The lid closes the top of a pool cleaner over its debris basket. Owners open it at every emptying; 30,000 a year. Sun, chlorinated water.

Datum: hinge axis at the midplane.
- Hinge: 3 mm pins, 73 to each side, between lugs 5.5 apart. It must stay open by itself, past upright. Slots 4.9 wide in the shell below the hinge end 7 ahead of the axis and may serve as stops.
- Seat: a land, 275 wide and 20 below at 55 ahead, that widens forward, reaches 200 ahead and climbs 7° rearward. Slight suction inside.
- Rear joint with the handle: 30 ahead, stepping to 27 beyond 92 from the middle; flush with the handle's legs there; in the middle 11 above the axis, with the deck behind it 1.6 lower. A sill under the joint, 0.1 below the lid's skin, reaches 32 ahead and closes the gap. Deck and sill have slots 4.9 wide in line with the hinges.
- Latch: a hook 10 wide and 4.8 high, underside 45.4 below, tip 191.5 ahead. It withdraws 4 rearward.
- Two sponge pads, 10 high, at 60 to each side, 166 ahead, 34 below: squeeze by a third.
- Keep the basket down: its ribs top out 30 below, 40 to each side, 49 and 133 ahead.

The lid has to seal, latch, spring up and hold the basket, so I make it one ASA moulding, 2.5 mm thick, with everything hanging from its underside. ASA stands the sun.

Two arms, 4.4 mm thick at the top, reach back to the pins. Behind each pin the arm continues as an 18 mm tail. At 113° the tail's face stands upright against the front end of the shell's slot, so the lid leans past centre and stays. Ribs run forward from the arms to spread their load into the skin.

At the front a tab, 22 mm wide, hangs down with a window 13 mm wide for the hook. The bar under that window holds the lid shut. Two hollow studs press the pads to 6.7 mm, and these lift the front edge when the hook withdraws.

Four cross-shaped posts end 0.2 mm above the basket's ribs: they stop it from rising without keeping the lid off its seat. Beyond the step, the rear edge is rebated underneath so that it swings past the handle's legs.

The part in build123d (millimetres):

```python
"""Lid, drawn in its place in the cleaner: ahead is -y, up is +z, and the hinge axis lies at y = 55, z = 194."""

import math
from functools import cache
from build123d import *

WALL = 2.5
DRAFT = 1.0
CORE_DRAFT = 0.55
FAR = 600  # reach of cutting blocks
SLOPE = math.tan(math.radians(7))
RIM_Z = 138.5
SEAM_Z = RIM_Z + 35
SEAM = 0.4
HOOD_ROWS = [
    (SEAM_Z + SEAM, SLOPE, 138.4, -0.06, -145.6, 181, 36, 54, 800, 500, 1, -0.8),
    (SEAM_Z + SEAM + 1.2, SLOPE, 138.3, -0.06, -145.65, 180.8, 36, 54, 800, 500, 0.6, -0.9),
    (199, 0.235, 99, -0.225, -127, 144, 22, 18, 1000, 600, 0.3, -1),
]
CROWN_R, CROWN_Y, CROWN_Z, CROWN_SLOPE, CROWN_BLEND = 3000, 5, 200.7, 0.212, 10  # the dome of lid and handle
LID_Y, LID_GAP, LID_LIP, JOG_X, JOG = 28, 0.7, 1.2, 92, 3  # between the handle's legs the lid's rear seam steps forward
HINGE_Y = 55
HINGE_Z = 194
HINGE_X = 73
HINGE_PIN = 3
LID_OPEN = 113
KNUCKLE_R = 7
ARM_T = 4.4
TAIL_L = 18
PAD_X = 60
PAD_Y = -111
PAD_D = 12
PAD_SQUEEZED = 6.7
TAB_Y = -135.5
HOOK_Z = 148.6
HOOK_H = 4.8
HOOK_RAMP = 65
BASKET_Y = -36
HOLD_X, HOLD_Y, HOLD_Z = 40, 42, 164  # here the lid bears on the filter cover's ribs


def lean(height, angle=DRAFT):
    return abs(height) * math.tan(math.radians(angle))


def polar(r, angle):
    return r * math.cos(math.radians(angle)), r * math.sin(math.radians(angle))


def common(a, b):
    both = a.intersect(b).solids()
    return both[0] if len(both) == 1 else Compound(both)


def block(x0, x1, y0, y1, z0, z1):
    return Solid.make_box(abs(x1 - x0), abs(y1 - y0), abs(z1 - z0), Plane((min(x0, x1), min(y0, y1), min(z0, z1))))


def peg(at, way, d, length, draft=DRAFT):
    """A round peg or pin hole, d across at its start, that narrows along its way."""
    plane = Plane(at, z_dir=way)
    return Solid.make_cone(d / 2, d / 2 - lean(length, draft), length, plane) if draft else Solid.make_cylinder(d / 2, length, plane)


def prism(plane, points, depth):
    return Solid.extrude(Face(Wire.make_polygon([plane.from_local_coords(p) for p in points])), plane.z_dir * depth)


def oblong(plane, u, v, half_u, half_v, r):
    """A rectangle about (u, v) with corners of radius r."""
    corners = [(u + a * (half_u - r), v + b * (half_v - r), turn) for a, b, turn in ((1, 1, 0), (-1, 1, 90), (-1, -1, 180), (1, -1, 270))]
    if not r:
        return Wire.make_polygon([plane.from_local_coords(c[:2]) for c in corners])
    arcs = [[plane.from_local_coords(Vector(x, y) + Vector(polar(r, turn + a))) for a in (0, 45, 90)] for x, y, turn in corners]
    edges = []
    for arc, after in zip(arcs, arcs[1:] + arcs[:1]):
        edges.append(Edge.make_three_point_arc(*arc))
        if (after[0] - arc[2]).length > 1e-6:
            edges.append(Edge.make_line(arc[2], after[0]))
    return Wire(edges)


def pad(u, v, half_u, half_v, start, end, r=0, draft=DRAFT, on=Plane.XY):
    """A drafted block on a plane: it has its sizes at start, and narrows toward end."""
    less = lean(end - start, draft)
    ends = [oblong(on.offset(h), u, v, half_u - d, half_v - d, max(r - d, 0.3) if r else 0) for h, d in ((start, 0), (end, less))]
    return Solid.make_loft(ends, ruled=True) if draft else Solid.extrude(Face(ends[0]), on.z_dir * (end - start))


def under(z0, slope=SLOPE):
    """All below the plane z = z0 + slope y."""
    return prism(Plane.YZ.offset(-FAR), [(-FAR, -FAR), (FAR, -FAR), (FAR, z0 + slope * FAR), (-FAR, z0 - slope * FAR)], 2 * FAR)


def over(z0, slope=SLOPE):
    return prism(Plane.YZ.offset(-FAR), [(-FAR, FAR), (FAR, FAR), (FAR, z0 + slope * FAR), (-FAR, z0 - slope * FAR)], 2 * FAR)


def plan(row, wall=0.0):
    """One outline of a housing: bowed or straight ends, tapering sides and round corners, in a sloping plane."""
    z0, slope, half, taper, front, rear, r_front, r_rear, bow_front, bow_rear, inward, upward = row
    inset, stretch = wall * inward, math.hypot(1, slope)
    plane = Plane((0, 0, z0 + wall * upward), x_dir=(1, 0, 0), z_dir=(0, -slope, 1))
    side = Vector(1, -taper).normalized()
    ends = []
    for way, tip, r, bow in ((-1, front * stretch + inset, r_front - inset, bow_front), (1, rear * stretch - inset, r_rear - inset, bow_rear)):
        x0 = half - inset - r / side.X
        if bow:
            hub, reach = tip - way * (bow - inset), bow - inset - r
            a, b, c = 1 + taper**2, x0 * taper - hub, x0**2 + hub**2 - reach**2
            y = (-b + way * math.sqrt(b * b - a * c)) / a
            out = Vector(x0 + taper * y, y - hub).normalized()
        else:
            y, out = tip - way * r, Vector(0, way)
        centre = Vector(x0 + taper * y, y)
        ends.append([Vector(0, tip), *(centre + n * r for n in (out, (out + side).normalized(), side))])
    at = lambda p, s: plane.from_local_coords((s * p.X, p.Y))
    edges = [Edge.make_line(at(ends[0][3], s), at(ends[1][3], s)) for s in (1, -1)]
    for (tip, *corner), bow in zip(ends, (bow_front, bow_rear)):
        edges += [Edge.make_three_point_arc(*(at(p, s) for p in corner)) for s in (1, -1)]
        a, b = at(corner[0], -1), at(corner[0], 1)
        edges.append(Edge.make_three_point_arc(a, at(tip, 1), b) if bow else Edge.make_line(a, b))
    return Wire([edges[k] for k in (4, 2, 0, 5, 7, 6, 1, 3)])


def housing(rows, wall=0.0):
    return Solid.make_loft([plan(row, wall) for row in rows], ruled=True)


@cache
def crown(wall=0.0):
    up = Vector(0, -CROWN_SLOPE, 1).normalized()
    return Solid.make_sphere(CROWN_R - wall, Plane(Vector(0, CROWN_Y, CROWN_Z) - up * CROWN_R, x_dir=-up, z_dir=(1, 0, 0)))


@cache
def top_body(wall=0.0):
    """Lid, hood and handle as one wedge."""
    wedge = common(housing(HOOD_ROWS, wall), crown(wall))
    return wedge.fillet(CROWN_BLEND - wall, wedge.faces().filter_by(GeomType.SPHERE)[0].edges())


def lid_side(grow):
    """All in front of the lid's rear seam."""
    return prism(Plane.XY, [(s * x, y) for s in (1, -1) for x, y in ((JOG_X - grow, LID_Y - JOG + grow), (JOG_X - grow, LID_Y + grow), (FAR, LID_Y + grow), (FAR, -FAR))[::s]], FAR)


def plateau(y):
    return SEAM_Z + SLOPE * y


TAIL_ROOT = Vector(HINGE_Y, HINGE_Z) + Vector(polar(KNUCKLE_R, LID_OPEN - 180))
TAIL_TIP = TAIL_ROOT + Vector(polar(TAIL_L, LID_OPEN - 90))

low, high, edge = HINGE_Z - KNUCKLE_R, HINGE_Z + KNUCKLE_R, LID_Y - JOG - LID_GAP / 2
tail = [(HINGE_Y, low), (TAIL_ROOT.X, TAIL_ROOT.Y), (TAIL_TIP.X, TAIL_TIP.Y), (TAIL_TIP.X, high - 3.6), (HINGE_Y + 9, high - 2.8), (HINGE_Y + 1, high)]
with BuildPart() as inside:
    for s in (1, -1):  # hinge arms
        with BuildSketch(Plane.YZ.offset(s * HINGE_X - 5)):
            Polygon((-16, 197), (12, low - 4), (edge - 3, low - 4), *tail, (edge, 203), (edge, 206), (-16, 206), align=None)
        extrude(amount=10)
    add(Compound([pad(s * HINGE_X, 30, ARM_T / 2, 50, 206, 182, 0, 0.55) for s in (1, -1)]), mode=Mode.INTERSECT)
    add([pad(s * HINGE_X, -24, 0.65, 38, low - 4, 205, 0, -0.6) for s in (1, -1)])  # ribs spread the arms' load
    with Locations(*[(s * HOLD_X, BASKET_Y + k * HOLD_Y) for s in (1, -1) for k in (1, -1)]):  # four posts keep the basket and its cover down
        add([pad(0, 0, u, v, HOLD_Z + 0.2, 204, 0, -CORE_DRAFT) for u, v in ((5, 0.55), (0.55, 3.5))])
    for s in (1, -1):  # these squeeze the sponge pads
        add(peg((s * PAD_X, PAD_Y - 1, plateau(PAD_Y) + 2), (0, 0, 1), PAD_D - 2, 12, -DRAFT).cut(peg((s * PAD_X, PAD_Y - 1, plateau(PAD_Y)), (0, 0, 1), PAD_D - 4.2, 16), under(SEAM_Z + PAD_SQUEEZED)))
    foot = HOOK_Z - 3.9
    tab = [(TAB_Y - 1.4, 170), (TAB_Y - 1.1, foot + 1.4), (TAB_Y - 0.7, foot), (TAB_Y - 0.2, foot), (TAB_Y + 1.1, foot + lean(1.3, HOOK_RAMP)), (TAB_Y + 1.4, 170)]
    add(common(prism(Plane.YZ.offset(-12), tab, 24), pad(0, TAB_Y, 11, 5, 171, 140)))
    add(block(-6.5, 6.5, TAB_Y - 3, TAB_Y + 3, HOOK_Z - 0.2, HOOK_Z + HOOK_H + 0.4), mode=Mode.SUBTRACT)
    add(over(0, 0).cut(top_body(LID_LIP / 2), under(SEAM_Z + 4)), mode=Mode.SUBTRACT)
with BuildPart() as lid:
    add(top_body())
    add(top_body(WALL), mode=Mode.SUBTRACT)
    add(lid_side(-LID_GAP / 2), mode=Mode.INTERSECT)
    add([common(top_body(LID_LIP), block(s * 86, s * 110, 0, FAR, 0, FAR)).cut(lid_side(-1.4)) for s in (1, -1)], mode=Mode.SUBTRACT)  # a rebate lets the rear edge swing past the handle's legs
    add(inside.part)
    add([peg((s * (HINGE_X - 4), HINGE_Y, HINGE_Z), (s, 0, 0), HINGE_PIN + 0.3, 8, 0) for s in (1, -1)], mode=Mode.SUBTRACT)

result = lid.part
```
